Two sealed ball bearings, 30 × 42 × 7 mm, let a camera head turn on a fixed spindle, and this part holds their outer rings and ties them to the head's 3 mm plate. Heights count from the plate's top on the turning axis: the lower bearing stands on the rim of a 39 mm opening, an 11 mm spacer follows, the upper bearing ends at 25, and a fixed gear begins at 36; a servo leaves 32 mm of radius. Four M3 screws and two 3 mm dowels come up through the plate on a 49.5 mm circle, the dowels opposite each other and the screws 45 degrees from them. A pull of 55 N at the head's top, 143 mm up, is the worst load, and 300 are made a year.

The bearings' centres are 18 mm apart, and the pull acts 130 mm above their middle: 7.2 N m, or about 400 N on each. That is easy for the bearings, so what matters is that their seats are in line.

Both therefore share one straight bore, 41.99 mm across and 25 deep, cut in a single chucking from 6061-T6 bar. A lip of 39 mm bore and 3 mm height closes the top and keeps the upper bearing in; the plate closes the bottom. No retaining rings are needed.

Outside, the hub measures 57 mm, which clears the servo. It leaves a wall of 7.5 mm, with the screw circle in its middle. From below come four M3 threads, 8 mm deep, and two holes of 2.98 mm in which the dowels are a press fit. These two are drilled at 2.8 mm and reamed to size in a jig centred in the bore, because a drill alone cuts too wide for the dowels to grip. So the dowels place the bearings' axis.

The model, in build123d:

```python
"""Pan hub."""

from build123d import *

BEARING = (30, 42, 7)
BEARING_GAP = 11
HUB_PCD = 49.5
DOWEL_D = 3
DOWEL_SEAT = 6
HUB_STEPS = [(57, 28)], [(BEARING[1] - 0.01, 2 * BEARING[2] + BEARING_GAP), (39, 3)]
PITCH = {2: 0.4, 2.5: 0.45, 3: 0.5, 4: 0.7, 5: 0.8, 6: 1}
BASE = (Align.CENTER, Align.CENTER, Align.MIN)
HANG = (Align.CENTER, Align.CENTER, Align.MAX)


def contour(steps, way, edge=0.4):
    """Radius and height along a stepped outside (way 1) or bore (way -1), with a lead-in on every corner that stands out."""
    points, z = [], 0
    for k, (d, length) in enumerate(steps):
        first, last = (not 0 <= n < len(steps) or (d - steps[n][0]) * way > 0 for n in (k - 1, k + 1))
        points += [(d / 2 - way * edge, z), (d / 2, z + edge)] if first else [(d / 2, z)]
        z += length
        points += [(d / 2, z - edge), (d / 2 - way * edge, z)] if last else [(d / 2, z)]
    return points


def half_section(outside, inside):
    outer = contour(outside, 1)
    with BuildSketch(Plane.XZ) as half:
        Polygon(*outer, *(contour(inside, -1)[::-1] or [(0, outer[-1][1]), (0, 0)]), align=None)
    return half.sketch


def tapped(d, depth):
    """A blind tapped hole from z = 0 down, with its drill's run-out and point."""
    core, drilled = (d - PITCH[d]) / 2, depth + 3 * PITCH[d]
    with BuildPart() as hole:
        with BuildSketch(Plane.XZ):
            Polygon((0, 0), (0, -drilled - 0.6 * core), (core, -drilled), (core, -depth), (d / 2, -depth), (d / 2, 0), align=None)
        revolve(axis=Axis.Z)
    return hole.part


def turned(steps):
    with BuildPart() as piece:
        revolve(half_section(*steps), Axis.Z)
    return piece.part


with BuildPart() as hub:
    add(turned(HUB_STEPS))
    with PolarLocations(HUB_PCD / 2, 4, 45), Locations(Rot(180, 0, 0)):
        add(tapped(3, 8), mode=Mode.SUBTRACT)
    with PolarLocations(HUB_PCD / 2, 2, 90), Locations((0, 0, DOWEL_SEAT)):
        Cylinder((DOWEL_D - 0.02) / 2, DOWEL_SEAT, align=HANG, mode=Mode.SUBTRACT)
        Cone(1.4, 0, 0.84, align=BASE, mode=Mode.SUBTRACT)

result = hub.part
```
